Lower half of the case for a robot's computer; 1,000 a year. Datum: centre of the case on the deck's top, z up.

- Deck: 3.8 mm holes at (±37, ±56); an opening x −27 to 10, y −57 to −15.
- Cover: 66 × 125 mm, meeting at z 19, with an inner rebate 1.05 wide and 1.35 high. Its rim is notched over the three end sockets; in the +x side at y −43 to −21, −15 to 13 and 22.8 to 33.2; in the −x side at y −39.5 to −22.5; and in the −y end at x −20.4 to 28.4.
- Computer: 56 × 85 × 1.4 mm, centred (0, 17.5), 7 W. Holes at x ±24.5, y −21.5 and 36.5. M2.5-threaded pillars, 12 mm high, stand on it and carry a second board.
- That board overhangs to y −59.5; hands press its end down.
- Sockets: three in the +y end, up to 16 mm wide, at x 19, 1 and −17.75; in the +x side, two micro-HDMI at y 1 and 14.5, audio at y 29.
- Memory card: taken from below at y −27.5.
- Blower: 30 × 30 × 7 mm, centred (−15, −44.5), 19 mm inlet downward at (−16.5, −46), blowing toward +y. Two 2.2 mm tapping screws hold it, at (−27, −32.5) and (−3, −56.5).

So many seats and openings in one shell call for moulding. It is ABS with a 2 mm floor and 1° of draft, which thickens the walls from 2 mm at the rim to 2.5 mm at the ears.

Ears 4 mm thick meet the deck's holes. The case is widest at their top, where the mould parts, so ears and walls both release. The end sockets' notches are open at the rim. A slide forms the side openings: one 27 × 9 mm window for both HDMI plugs, one for audio, and six 2.2 × 9 mm air slots.

The base lies flat on the deck, so the M2.5 screw heads sink into 3 mm recesses. With 2 mm of plastic above them, the computer sits 5 mm up.

A collar round the blower's inlet makes it draw only through the floor, behind a cross-shaped finger guard. A 16 × 24 mm window beside it lets a finger reach the card.

Two pillars at y −56 hold up the second board's overhanging end. A tongue on the rim, 0.9 mm thick and 1.2 mm high, locates the cover with 0.15 mm of play.

CAD program (build123d, mm):

```python
"""Controller base; z = 0 at its seam with the cover, 19 above the deck. It is widest at the top of its ears, where the mould parts."""

import math
from build123d import *

ON = (Align.CENTER, Align.CENTER, Align.MIN)
CUT = Mode.SUBTRACT
CORNER = 2
M3_CLEAR = 3.4
CASE_WALL, CASE_CORNER, DRAFT, SHUT_DRAFT = 2, 3, 1, 3
PCB = 1.6
STRIP = 2.54
MC_BODY = (8.4, 7.25, 9.2)
BRAIN_SIZE = (66, 125)
BRAIN_BASE = 19
BRAIN_EARS, BRAIN_EAR = [(dx, dy) for dx in (-37, 37) for dy in (-56, 56)], (8, 4)
TONGUE = (0.9, 1.2)
PI_SIZE, PI_Y, PI_LIFT, PI_SPACER = (56, 85, 1.4), 17.5, 5, 12  # Raspberry Pi 4
PI_HOLES = [(dx, PI_Y - 10 + dy) for dx in (-24.5, 24.5) for dy in (-29, 29)]  # 49 x 58 centres
PI_PORTS = [(19, 14.5, 16), (1, 14.5, 16), (-17.75, 16, 13.5)]  # USB 2, USB 3, Ethernet: place, width, height
PI_JACKS = [(1, 6.5, 3), (14.5, 6.5, 3), (29, 6, 6)]  # two HDMI, audio: place, width, height
HDMI_WINDOW, AUDIO_WINDOW = (27, 9), (9.5, 10.4)  # for the bodies of two micro-HDMI plugs, and of a 3.5 mm plug
CARD_WINDOW = (-29, 16, 24)
FAN_AT = (-15, -44.5)
FAN_LIFT = 7
FAN_EYE = (-1.5, -1.5)
FAN_INLET = 19
FAN_SCREWS = [(-12, 12), (12, -12)]
VENT, VENTS = (2.2, 9), [(37.5 + 4 * k, -8.5) for k in range(6)]
IO_LIFT = PI_LIFT + PI_SIZE[2] + PI_SPACER
IO_RESTS = [(3, -56), (24, -56)]
IO_HEADER, IO_COLUMNS = (4, -54.5), 18
IO_INLET = (-25, -34)
IO_CAN = (31.5, 28)  # the mouth of its socket
IO_SIDE_PORTS = [(-32, 22), (-1, 28)]  # place, width


def drafted(width, length, corner, start, height, at=(0, 0), draft=DRAFT):
    """A block that narrows away from z = start, as a mould wants it."""
    with BuildPart() as block:
        with BuildSketch(Plane.XY.offset(start)), Locations(at):
            RectangleRounded(width, length, corner) if corner else Rectangle(width, length)
        extrude(amount=abs(height), dir=(0, 0, math.copysign(1, height)), taper=draft)
    return block.part


def shifted(points, by):
    return [(x + by[0], y + by[1]) for x, y in points]


def room(size, height):
    block = drafted(size[0] - 2 * CASE_WALL, size[1] - 2 * CASE_WALL, CASE_CORNER - CASE_WALL + 0.2, 0, height - math.copysign(CASE_WALL, height))
    with BuildPart() as hollow:
        add(block)
        fillet(hollow.edges().group_by(Axis.Z)[-1 if height > 0 else 0], CASE_WALL * 0.3)
    return hollow.part


def side_notch(size, side, at, width, height):
    return drafted(4 * CASE_WALL, width, 0, 0, height, (side * size[0] / 2, at), SHUT_DRAFT)


def end_notch(size, side, at, width, height):
    return drafted(width, 4 * CASE_WALL, 0, 0, height, (at, side * size[1] / 2), SHUT_DRAFT)


def pillar(diameter, start, height):
    """A boss that narrows from its root at z = start."""
    with BuildPart() as part:
        with BuildSketch(Plane.XY.offset(start)):
            Circle(diameter / 2)
        extrude(amount=abs(height), dir=(0, 0, math.copysign(1, height)), taper=DRAFT)
    return part.part


PI_TOP = PI_LIFT + PI_SIZE[2] - BRAIN_BASE
IO_Z = IO_LIFT - BRAIN_BASE
IO_TOP = IO_Z + PCB
BRAIN_WAIST = BRAIN_EAR[1] - BRAIN_BASE
BRAIN_SEAT = 3  # under the heads of the four stack screws
FAN_Z = FAN_LIFT - BRAIN_BASE


def brain_base_notches():
    return [end_notch(BRAIN_SIZE, 1, x, width + 1.8, PI_TOP - 0.3) for x, width, _ in PI_PORTS]


def brain_jacks(depth=CASE_WALL + 3):
    """The openings for the computer's side sockets, and the air's outlet, which a slide forms."""
    (first, _, hdmi), (second, *_), (audio_y, _, audio) = PI_JACKS
    with BuildPart() as part:
        with BuildSketch(Plane.YZ.offset(BRAIN_SIZE[0] / 2 - CASE_WALL - 1)):
            with Locations(((first + second) / 2, PI_TOP + hdmi / 2)):
                RectangleRounded(*HDMI_WINDOW, CORNER)
            with Locations((audio_y, PI_TOP + audio / 2)):
                RectangleRounded(*AUDIO_WINDOW, CORNER)
            with Locations(VENTS):
                SlotOverall(VENT[1], VENT[0], rotation=90)
        extrude(amount=depth)
    return part.part


def brain_rim(width, height):
    """The case's room at the seam, widened into its wall."""
    return drafted(*(size - 2 * (CASE_WALL - width) for size in BRAIN_SIZE), CASE_CORNER - CASE_WALL + 0.2 + width, 0, height)


def brain_tongue():
    """It locates the cover, and stops short of the cover's notches."""
    rim, gaps = brain_rim(*TONGUE), [notch.bounding_box() for notch in brain_cover_notches()]
    with BuildPart() as tongue:
        add(rim)
        with BuildSketch():
            RectangleRounded(*(size - 2 * CASE_WALL for size in BRAIN_SIZE), CASE_CORNER - CASE_WALL + 0.2)
            for gap in gaps:
                with Locations((gap.center().X, gap.center().Y)):
                    Rectangle(gap.size.X + 2, gap.size.Y + 2)
        extrude(amount=TONGUE[1], mode=CUT)
    return tongue.part


def brain_cover_notches():
    ports = [end_notch(BRAIN_SIZE, 1, x, width + 1.8, PI_TOP + height + 0.6) for x, width, height in PI_PORTS]
    sides = [side_notch(BRAIN_SIZE, 1, y, width, 12) for y, width in IO_SIDE_PORTS] + [side_notch(BRAIN_SIZE, 1, IO_CAN[1], MC_BODY[0] + 2, IO_TOP + MC_BODY[1] + 1)]
    return ports + sides + [end_notch(BRAIN_SIZE, -1, IO_HEADER[0], IO_COLUMNS * STRIP + 3, 14), side_notch(BRAIN_SIZE, -1, IO_INLET[1] + 3, 17, 12)]


floor, waist = CASE_WALL - BRAIN_BASE, [size - 2 * BRAIN_WAIST * math.tan(math.radians(DRAFT)) for size in BRAIN_SIZE]
body = [drafted(*waist, CASE_CORNER + 0.25, BRAIN_WAIST, height) for height in (-BRAIN_WAIST, -BRAIN_EAR[1])]
well, rest, notches, jacks = pillar(8.6, floor, PI_LIFT - CASE_WALL - 0.5), pillar(3.5, floor, IO_Z - floor), brain_base_notches(), brain_jacks()
hollow, tongue, (ear, ear_thick), (card_y, *card_window) = room(BRAIN_SIZE, -BRAIN_BASE), brain_tongue(), BRAIN_EAR, CARD_WINDOW
collar, fan_boss, eye = pillar(FAN_INLET + 2.6, floor, FAN_Z - floor), pillar(4.8, floor, FAN_Z - floor), shifted([FAN_EYE], FAN_AT)[0]
with BuildPart() as part:
    add(body)
    with BuildSketch(Plane.XY.offset(BRAIN_WAIST)):
        for x, y in BRAIN_EARS:
            SlotCenterPoint((x - math.copysign(1, x), y), (x, y), ear)
            with Locations((x - math.copysign(2.5, x), y)):
                Rectangle(5, ear)
    extrude(amount=-ear_thick, taper=DRAFT)
    add([hollow, jacks, *notches], mode=CUT)
    add(tongue)
    with Locations(eye):
        add(collar)
    with Locations((*eye, floor)):
        Cone(FAN_INLET / 2, FAN_INLET / 2 + 0.1, FAN_Z - floor, align=ON, mode=CUT)
    with BuildSketch(Plane.XY.offset(floor)):
        with Locations(eye):
            Circle(FAN_INLET / 2 - 0.5)
            with PolarLocations(0, 2, 0, 180):
                Rectangle(FAN_INLET, 1.6, mode=CUT)  # finger guard
        with Locations((0, card_y)):
            RectangleRounded(*card_window, 4)
    extrude(amount=-CASE_WALL, mode=CUT)
    with Locations(shifted(FAN_SCREWS, FAN_AT)):
        add(fan_boss)
    with Locations([(x, y, floor) for x, y in shifted(FAN_SCREWS, FAN_AT)]):
        Cone(1.6 / 2, 1.75 / 2, FAN_Z - floor, align=ON, mode=CUT)
    with Locations(IO_RESTS):
        add(rest)
    with Locations(PI_HOLES):
        add(well)
    with Locations([(x, y, -BRAIN_BASE) for x, y in PI_HOLES]):
        Cylinder(3, PI_LIFT, align=ON)
        Cone(2.6, 2.5, BRAIN_SEAT, align=ON, mode=CUT)
        Cylinder(2.8 / 2, PI_LIFT, align=ON, mode=CUT)
    with Locations([(x, y, -BRAIN_BASE) for x, y in BRAIN_EARS]):
        Cylinder(M3_CLEAR / 2, ear_thick, align=ON, mode=CUT)

result = part.part
```
